This part closes the front of a small stepper motor, carries its front bearing and bolts it to a machine. Measure z forward from the stator's front face.

- Stator: 42 mm square, corners ground to 50 mm h5. The bearing's seat must be coaxial with the faces that locate on those corners within a 0.02 mm zone, because the rotor's air gap is 0.05 mm; the play of both fits comes on top.
- Coil ends: an octagonal ring, 27.6 mm inside, 38.2 across flats, up to z = 6.6.
- Rotor: 25.9 mm across, turning, up to z = 0.05. Its 5 mm shaft runs out forward through this part.
- Bearing: 16 × 5 mm, from z = 2 to 7, pushed forward. Only its outer ring may be touched.
- Machine plate: at z = 11, with a 22 mm pilot hole, and M3 screws on a 31 mm square that enter by up to 5 mm.
- Four M3 tie screws on the same square enter 4.5 mm from behind.

Loads: 40 N radially and 35 N forward on the bearing. Room: 46 mm square. We need 200,000 a year, cheaply.

The brief turns on one relation: bearing to stator corners. I die-cast the cap in A380, then turn the bearing pocket, the stator seat and the inside of four corner lugs in one chucking, so no re-clamping error comes between them. The lugs reach 2 mm over the stator and are turned to 49.99 mm, a transition fit on its corners.

The pocket is 16.01 mm, so the outer ring slides in, and ends at z = 7. At worst the bearing stands 0.028 mm off the stator's corners: 0.01 from the zone, 0.005 from the lugs' play and 0.013 from the ring's. That leaves 0.022 of the air gap, of which the bearing's own play and the stator's bore take 0.017. A 13 mm hole beyond it clears the inner ring and shaft. The pocket sits in a boss of 20.4 mm that stands inside the coil ends and begins at z = 1.5, 1.45 mm clear of the rotor. Round it the casting is hollow to z = 8, with walls of 1.6 mm at the stator.

Both sets of screws share four M3 threads right through the 11 mm: 4.5 mm from behind leaves 6.5 for the machine's. The pilot is 21.98 mm across and 2 mm high. Draft is 1 degree outside, 3.5 inside.

CAD program (CadQuery, mm):

```python
"""Front cap."""

from math import radians, tan
import cadquery as cq

FRAME = 42  # NEMA 17 flange
HOLE_SQUARE = 31  # NEMA 17 hole pattern
PILOT_D, PILOT_H, PILOT_PLAY = 22, 2, 0.02  # NEMA 17 pilot, h8
FRONT_L = 11
STACK_L = 18
STATOR_CORNER_D, CAP_CORNER_D = 50, 52.5
LUG_H = 2  # over the stator's corners
GROOVE_D, GROOVE_DEPTH = 27, 0.5
FRONT_HOLE_D = 13
CORNER_CHAMFER, CHAMFER = 0.5, 0.3
HOLLOW_FLAT, HOLLOW_DEPTH, HOLLOW_R = 19.4, 8, 1.5
BOSS_D, BOSS_TOP = 20.4, 1.5
REGISTER_D = STATOR_CORNER_D - 0.01  # a transition fit on the stator's ground h5 corners: the lugs spring and centre it
RELIEF, RELIEF_W = 0.15, 0.3  # at the lugs' root, for the stator's sharp edge that seats there
CAST_R, STOCK = 0.8, 0.4
DRAFT_OUT, DRAFT_IN, PARTING = 1, 3.5, -STOCK / 2
SCREW_D = 3
SCREW_HOLE_D = 3.4
POLES = 8
HUB_L = 22
BEARING_D = 16
BEARING_W = 5
POCKET_D = BEARING_D + 0.01  # H7: the outer rings slide
BEARING_FROM = (HUB_L - STACK_L) / 2
BEARING_END = BEARING_FROM + BEARING_W
FRONT_POCKET = BEARING_END
POLE_PITCH = 360 / POLES
SCREWS = [(sx * HOLE_SQUARE / 2, sy * HOLE_SQUARE / 2) for sx, sy in ((1, 1), (-1, 1), (-1, -1), (1, -1))]


def drafted_frame(height):
    """The square frame with its corners cut to a circle, drafted from its base."""
    corners = cq.Workplane("XY").circle(CAP_CORNER_D / 2).extrude(height, taper=DRAFT_OUT)
    return cq.Workplane("XY").rect(FRAME, FRAME).extrude(height, taper=DRAFT_OUT).intersect(corners)


def octagon(flat, corner_r):
    """An octagon with a side across each pole, flat from the axis."""
    to_corner = flat / cq.Vector(1, tan(radians(POLE_PITCH / 2)), 0).normalized().x
    return cq.Sketch().regularPolygon(to_corner, POLES, POLE_PITCH / 2).vertices().fillet(corner_r)


def turned(points):
    """A half section (radius, z) revolved about the axis."""
    return cq.Workplane("XZ").polyline(points).close().revolve(360, (0, 0, 0), (0, 1, 0))


def cap_envelope(top):
    """A cap's solid outside as cast, drafted both ways from the parting plane."""
    lugs = drafted_frame(LUG_H + STOCK + PARTING).mirror("XY")
    return drafted_frame(top - PARTING).union(lugs).translate((0, 0, PARTING))


def cap_hollow():
    """The room for the coil ends, round the bearing boss."""
    slope, start = tan(radians(DRAFT_IN)), BOSS_TOP - STOCK
    boss = turned([(0, start), (BOSS_D / 2, start),
                   (BOSS_D / 2 + HOLLOW_DEPTH * slope, start + HOLLOW_DEPTH), (0, start + HOLLOW_DEPTH)])
    return (
        cq.Workplane("XY", origin=(0, 0, -STOCK))
        .placeSketch(octagon(HOLLOW_FLAT, HOLLOW_R))
        .extrude(HOLLOW_DEPTH + STOCK, taper=DRAFT_IN)
        .cut(boss)
        .faces(">Z").edges().fillet(CAST_R)
    )


def bored_inside(pocket_end, hole_d, top):
    """What is cut in one chucking: lug tips, register, stator seat, boss, bearing pocket and shaft hole."""
    register_r, pocket_r, boss_r, far = REGISTER_D / 2, POCKET_D / 2, BOSS_D / 2 + 1, CAP_CORNER_D / 2 + 1
    return turned([(0, -2 * LUG_H), (far, -2 * LUG_H), (far, -LUG_H), (register_r + CHAMFER, -LUG_H), (register_r, CHAMFER - LUG_H),
                   (register_r, -2 * RELIEF_W), (register_r + RELIEF, -RELIEF_W), (register_r + RELIEF, 0),
                   (boss_r, 0), (boss_r, BOSS_TOP), (pocket_r + CHAMFER, BOSS_TOP), (pocket_r, BOSS_TOP + CHAMFER), (pocket_r, pocket_end),
                   (hole_d / 2, pocket_end), (hole_d / 2, top), (0, top)])


def front_envelope():
    """The front cap's outside as cast, with the pilot and the groove round it."""
    face, floor, top = FRONT_L + STOCK, FRONT_L - GROOVE_DEPTH, FRONT_L + PILOT_H + STOCK
    pilot_r, slope = PILOT_D / 2 + STOCK, tan(radians(DRAFT_IN))
    groove = turned([(0, floor), (GROOVE_D / 2 - GROOVE_DEPTH, floor), (GROOVE_D / 2 + STOCK, face), (0, face)])
    pilot = turned([(0, floor), (pilot_r + (top - floor) * slope, floor), (pilot_r, top), (0, top)])
    return cap_envelope(face).cut(groove).union(pilot)


FACE_CORNER_R = CAP_CORNER_D / 2 - FRONT_L * tan(radians(DRAFT_OUT)) - CORNER_CHAMFER

top, pilot_r, hole_r = FRONT_L + PILOT_H, (PILOT_D - PILOT_PLAY) / 2, FRONT_HOLE_D / 2
cap = front_envelope().cut(cap_hollow()).cut(bored_inside(FRONT_POCKET, FRONT_HOLE_D, top + 1))

# Mounting face, pilot and their chamfers
cap = cap.cut(
    turned([(0, top - CHAMFER), (hole_r, top - CHAMFER), (hole_r + CHAMFER, top), (pilot_r - CHAMFER, top), (pilot_r, top - CHAMFER), (pilot_r, FRONT_L),
            (FACE_CORNER_R, FRONT_L), (FACE_CORNER_R + 2, FRONT_L - 2), (FACE_CORNER_R + 2, top + 1), (0, top + 1)])
)

# M3 right through: the tie screws take it from behind, the mounting screws from the front
for mouth in (cq.Plane((0, 0, FRONT_L), (1, 0, 0), (0, 0, 1)), cq.Plane((0, 0, 0), (1, 0, 0), (0, 0, -1))):
    cap = (
        cap.copyWorkplane(cq.Workplane(mouth))
        .pushPoints(SCREWS)
        .cskHole(SCREW_D, SCREW_HOLE_D, 90, depth=FRONT_L / 2 + 1)
    )

result = cap
```
